This panel is the visible front of a refrigerated sample drawer, pulled open with gloved fingers at about 20 N, with no handle standing proud. With x from the cabinet's middle and heights from the room's floor, its face continues a cabinet front that leans back 8°; the neighbouring drawer fronts begin at x ±389, the panel below ends at 434 mm, a fixed wall lies 25 mm behind the face, and a light bar on it begins near 645 mm. A 460 mm wide bracket meets its back at heights of 485 and 585 mm and ties it to the drawer. The surface is wiped with disinfectant, and 40 are made a year.

With no handle allowed, the top edge has to be the grip. The panel stops at 630 mm, below the light bar, and fingers reach over it into the recess. A raw laser-cut edge would be sharp there, so it is hemmed: 1.5 mm sheet rolled back on a 0.75 mm inside radius, 4.5 mm thick in all. That leaves 25 − 4.5 = 20.5 mm behind it for gloved fingers. The way in under the light bar is about 18 mm high, so thick gloves are a tight fit. The hem stops 5 mm short of each end of the panel, though. There the face, the hem's own ends and the tops and rear edges of the side flanges would be raw edges that a finger can reach. So would the hem's cut lower edge, which runs along the back 10 mm below the top, just where the fingertips pull. All of these are therefore rounded to 0.5 mm. It is done on the flat blank, because the hem's inner side is out of reach once it is folded. Beside the hem the face is cut 1 mm below the hem's bend, so that the rounding runs on round the corner.

The panel is DC01, laser cut and folded. It is 766 mm wide and starts at 440 mm, which gives 6 mm gaps to the neighbours at both sides and below. Flanges 14 mm deep on the sides and bottom stiffen the wide face and hide its edges. They stop short of each other at the corners, so each can be folded on its own.

The bracket is welded to the plain back, so no screw shows. Powder coat follows the welding.

The part in CadQuery (millimetres):

```python
"""Middle front."""

import math
import cadquery as cq

LEAN = 8  # every front leans back by this angle
SHEET = 1.5
BEND_R = 2
SILL_Z = 100
BOTTOM_Z = SILL_Z - SHEET
FRONT_Y = -90
EDGE_DEEP = 14
SEAM_Z, SEAM, DRAWER_TOP_Z = 434, 6, 630
HEM_R, HEM_L = 0.75, 8  # a hem leaves 20.5 for the fingers behind each drawer front
EDGE_R = 0.5  # on the cut edges that fingers can reach; rounded on the flat blank
MIDDLE_W = 766
SIN, COS = (f(math.radians(LEAN)) for f in (math.sin, math.cos))

# A front's plane: x to the right, y up the slope, its normal toward the operator.
# The sheet is modelled flat in these coordinates and leaned back at the end.
FRONT = cq.Plane((0, FRONT_Y, BOTTOM_Z), (1, 0, 0), (0, -COS, SIN))


def front_v(z):
    return (z - BOTTOM_Z) / COS


NOTCH = BEND_R + SHEET + 0.5  # left open where two flanges meet
x0 = -MIDDLE_W / 2

z0, curl = SEAM_Z + SEAM, HEM_R + SHEET
v0 = front_v(z0)
v1 = front_v(DRAWER_TOP_Z) - curl
shoulder = v1 - 2 * EDGE_R  # beside the hem the face ends below the hem's bend


def is_raw(cut):
    """Whether fingers in the recess can reach this cut edge: at the flanges' rear, the hem's lower edge, or the ends of the top."""
    x, v, n = cut.Center().toTuple()
    hollow = abs(n + SHEET / 2) < 0.01  # the inner corner beside the hem
    return n < 0.01 - EDGE_DEEP or abs(v - v1 + HEM_L) < 0.01 or (v > v1 - HEM_L and abs(x) > 1 and not hollow)


def rounded_block(width, height, radius):
    """A block as long as the face, with its two front edges rounded."""
    start = v0 + NOTCH + 0.5
    return (
        cq.Workplane(origin=(0, start, -EDGE_DEEP))
        .box(width, shoulder - start, height, centered=(True, False, False))
        .edges("|Y and >Z")
        .fillet(radius)
    )


# The face with its ends folded back
face = rounded_block(MIDDLE_W, EDGE_DEEP, BEND_R + SHEET).cut(
    rounded_block(MIDDLE_W - 2 * SHEET, EDGE_DEEP - SHEET, BEND_R)
)

# The lower edge, folded back to lie level
rear = (v0 + EDGE_DEEP * SIN, -EDGE_DEEP * COS)
inner = (v0 + SHEET * COS / (1 - SIN), -SHEET)
lower_edge = (
    cq.Workplane("YZ", origin=(x0 + NOTCH, 0, 0))
    .polyline([
        (front_v(z0 + 30), 0),
        (v0, 0),
        rear,
        (rear[0] + SHEET * COS, rear[1] + SHEET * SIN),
        inner,
        (front_v(z0 + 30), -SHEET),
    ])
    .close()
    .extrude(MIDDLE_W - 2 * NOTCH)
    .edges("|X and <Y")
    .fillet(BEND_R + SHEET)
    .edges(cq.selectors.NearestToPointSelector((0, *inner)))
    .fillet(BEND_R)
)

hem = (
    cq.Workplane("YZ", origin=(x0 + NOTCH + 1, v1, -curl))
    .moveTo(shoulder - v1, curl)  # down to the shoulders
    .lineTo(0, curl)
    .threePointArc((curl, 0), (0, -curl))
    .lineTo(-HEM_L, -curl)
    .lineTo(-HEM_L, -HEM_R)
    .lineTo(0, -HEM_R)
    .threePointArc((HEM_R, 0), (0, HEM_R))
    .lineTo(shoulder - v1, HEM_R)
    .close()
    .extrude(MIDDLE_W - 2 * (NOTCH + 1))
)

front = face.union(lower_edge).union(hem)
front = front.edges().filter(is_raw).fillet(EDGE_R)

result = cq.Workplane(obj=front.val().moved(cq.Location(FRONT)))
```
